This is the rear wall of the lid of a robot's equipment case, and the operator's connections go through it. Looking at the wall from outside, measure from its middle, plus to the right, and up from the seam where the lid meets the tray.

The case is 170 mm wide, and corner blocks take 17 mm at each end. They are held by 2.9 mm tapping screws at ±61, 7 mm up. The lid is 31 mm high. Its top sheet is 2 mm thick, with the outer face 29.3 mm up, and ends 12.2 mm inside the wall's outer face; the wall has to hold that edge.

Through the wall, 10.5 mm up, go a switch with an M6 bush at -22, an aerial socket of 6.34 mm at -38, and a charging socket with an M12 thread at +38. Their nuts need a flat seat. Rain and knocks are normal. 10 a year.

Ten a year pay for no tool, so the wall is a length of 6063 profile, sawn to 136 mm, drilled and anodised. That length just fills the space between the corner blocks.

The profile is 2 mm thick and turns inward at the top through a 9 mm radius, which takes knocks better than a sharp edge. Its flange has a slot 2.3 mm high that reaches to 12 mm from the outer face. The top sheet slides in with 0.3 mm of play and needs no screws along this edge.

The ports are 6.2 mm for the switch, 6.5 for the aerial and 12.2 for charging, each a little over its thread. Both ends have a 3.2 mm hole for the corner screws. Two shallow grooves run along the outside; all three ports cut the lower one, but flat face remains above and below it for their seats. Left open, that groove is a channel 0.5 mm deep and 1.6 wide under each seat, and leads rain into the holes. So before the fittings go in, it is filled flush with neutral-cure silicone sealant for 10 mm to each side of each port's middle, and the outer seats are bedded in the same sealant.

The model, in build123d:

```python
"""Switch rail."""

from build123d import *

COARSE = {2.5: 0.45, 3: 0.5, 4: 0.7, 5: 0.8, 6: 1, 8: 1.25}
CLINCH = {2.5: (4.2, 6.3, 1.5), 3: (4.2, 6.3, 1.5), 5: (6.4, 8.7, 2)}  # self-clinching nuts: hole, diameter, height
CASE_L = 530
CASE_W = 170
CASE_HALF = 31
RAIL_T, RAIL_R, RAIL_FLANGE, RAIL_LIP, RAIL_SLOT, RAIL_RIBS = 2, 9, 17, 1.4, 12, (12, 21)
PANEL_T, PANEL_PLAY = 2, 0.3
CORNER_SCREW = 24
FITTING_W = 7
CORNER_HOLE = 3.2
LATCH_AT, FITTING_HOLES = 202, 7.5
WHIP_X, RAIL_PORT_W, SMA_HOLE = -41, 10.5, 6.5
SWITCH_X, SWITCH_HOLE, CHARGE_X, CHARGE_HOLE = 22, 6.2, -38, 12.2  # on the rear wall; X runs against the rail's z, so the signs turn below
STUB_X = 38


def both(values):
    return sorted(s * v for v in values for s in (-1, 1))


def facing(at, way):
    """A place at a point, with z along the way given."""
    return Plane(at, z_dir=way).location


def drilled(body, holes):
    """A hole is a dictionary: at, along, d, depth, and thread (its depth) or sink. Threads stand at their major diameter."""
    with BuildPart() as piece:
        add(body)
        for hole in holes:
            with Locations(facing(hole["at"], -Vector(hole["along"]))):
                if "sink" in hole:
                    CounterSinkHole(hole["d"] / 2, hole["sink"] / 2, hole["depth"], 90)
                else:
                    Hole(hole["d"] / 2, hole.get("thread", hole["depth"]))
                if "thread" in hole:
                    Hole((hole["d"] - COARSE[hole["d"]]) / 2, hole["depth"])
    return piece.part


def plate(blank, low, high, holes=()):
    with BuildPart() as body:
        with BuildSketch(Plane.XY.offset(low)):
            add(blank)
        extrude(amount=high - low)
    return drilled(body.part, holes)


def plain(points, along, d, depth, **more):
    return [dict(at=tuple(p), along=along, d=d, depth=depth, **more) for p in points]


def rail_section():
    """Across a case rail: x inward from its face, y from the seam to the panel, which lies in the slot."""
    slot_top = CASE_HALF - RAIL_LIP
    slot_bottom = slot_top - PANEL_T - PANEL_PLAY
    ribs = [p for w in RAIL_RIBS for p in ((0, w - 0.8), (0.5, w), (0, w + 0.8))]
    with BuildSketch() as section:
        with BuildLine():
            Polyline((RAIL_T, CASE_HALF - RAIL_R), (RAIL_T, 0), (0.5, 0), (0, 0.5), *ribs, (0, CASE_HALF - RAIL_R))
            RadiusArc((0, CASE_HALF - RAIL_R), (RAIL_R, CASE_HALF), RAIL_R)
            Polyline((RAIL_R, CASE_HALF), (RAIL_FLANGE, CASE_HALF), (RAIL_FLANGE, slot_top), (RAIL_SLOT, slot_top), (RAIL_SLOT, slot_bottom), (RAIL_FLANGE, slot_bottom),
                     (RAIL_FLANGE, slot_bottom - RAIL_LIP), (RAIL_SLOT - RAIL_T, slot_bottom - RAIL_LIP), (RAIL_SLOT - RAIL_T, CASE_HALF - RAIL_T), (RAIL_R, CASE_HALF - RAIL_T))
            RadiusArc((RAIL_R, CASE_HALF - RAIL_T), (RAIL_T, CASE_HALF - RAIL_R), RAIL_T - RAIL_R)
        make_face()
    return section.sketch


def rail_holes(length, ports=(), fittings=()):
    through = lambda zs, w, d: plain([(0, w, z) for z in zs], (1, 0, 0), d, RAIL_T)
    return (through(both([length / 2 - CORNER_SCREW]), FITTING_W, CORNER_HOLE) + [h for z, d in ports for h in through([z], RAIL_PORT_W, d)]
            + through(fittings, FITTING_W, CLINCH[2.5][0]))


FITTING_SCREWS = both([LATCH_AT - FITTING_HOLES, LATCH_AT + FITTING_HOLES])
RAILS = {
    "side": (CASE_L, rail_holes(CASE_L, fittings=FITTING_SCREWS)),
    "notched": (CASE_W, rail_holes(CASE_W)),
    "aerial": (CASE_W, rail_holes(CASE_W, [(-WHIP_X, SMA_HOLE)])),
    "rear": (CASE_W, rail_holes(CASE_W)),
    "switch": (CASE_W, rail_holes(CASE_W, [(-SWITCH_X, SWITCH_HOLE), (-STUB_X, SMA_HOLE), (-CHARGE_X, CHARGE_HOLE)])),
}
kind = "switch"  # before its fittings go in, the lower groove is filled with sealant for 10 mm to each side of each port's middle

length, holes = RAILS[kind]

result = plate(rail_section(), RAIL_FLANGE - length / 2, length / 2 - RAIL_FLANGE, holes)
```
